Background: a pin holds a rod's bearing inside a fork on a robot arm. On one side the fork's 60 mm bore is filled by a loose sleeve, and something must close that side and keep the bearing clamped.

What it meets, measured from the fork's outer face:

- the sleeve, 50 mm inside and 60 mm outside, its end level with the face;
- the pin's end, 50 mm across and 1 mm below the face, with an M8 thread in its centre;
- the fork's face, a boss machined flat, 99 mm across.

It must press the sleeve inward with the force of one M8 countersunk screw, 25 mm long. Nothing should stick out that catches straps or clothing. The fork swings in a hall that is hosed down. It comes off whenever the bearing is changed. Quantity: 1,000 a year.

A disc is enough, with a shallow step turned in its underside. It is 78 mm across, so it overlaps the 60 mm bore by 9 mm all round, and the sleeve cannot leave even if the screw loosens a little. A land on its underside, 58 mm across and 0.5 mm high, bears on the sleeve's end. The pin's end lies 1 mm lower, so the disc does not press on it. The fork's face is level with the sleeve, and there a flat disc fails: a bearing's inner ring may be 0.12 mm narrow, and then the disc lands on the fork and leaves sleeve and bearing unclamped. So the underside is turned back by 0.5 mm outside the land. It touches only the sleeve, and with so narrow a ring it still stands 0.38 mm clear of the fork; sealant fills the slit that this leaves at the fork's face. The bearing's clamping is still to be checked at assembly.

The disc is 8 mm thick, land included. The countersink for the M8 head takes about 4.5 mm of that and leaves 3.5 mm of straight 9 mm hole below. The head ends level with the surface, so nothing catches.

The load is only the screw's own tension, so mild steel S235 does. I turn the disc, which gives a flat land square to the hole and clean chamfered edges, then drill and countersink it. White paint keeps the rust off.

The part in CadQuery (millimetres):

```python
"""Fork cover."""

import cadquery as cq

LEAD = 1  # lead-in chamfer of seats and spigots; plain turned edges get half
CLEAR = {8: 9}

FORK_HEAD = 8
FORK_LAND = (58, 0.5)  # presses on the sleeve alone, and keeps the rim clear of the fork's face
FORK_COVER = (78, FORK_HEAD - FORK_LAND[1])

land = (
    cq.Workplane("XY")
    .circle(FORK_LAND[0] / 2)
    .extrude(FORK_LAND[1])
    .faces("<Z")
    .edges()
    .chamfer(FORK_LAND[1] / 4)
)

result = (
    cq.Workplane("XY", origin=(0, 0, FORK_LAND[1]))
    .circle(FORK_COVER[0] / 2)
    .extrude(FORK_COVER[1])
    .edges("%CIRCLE")
    .chamfer(LEAD / 2)
    .union(land)
    # cover screw
    .faces(">Z")
    .workplane(origin=(0, 0, FORK_HEAD))
    .cskHole(CLEAR[8], 17.9, 90)
)
```
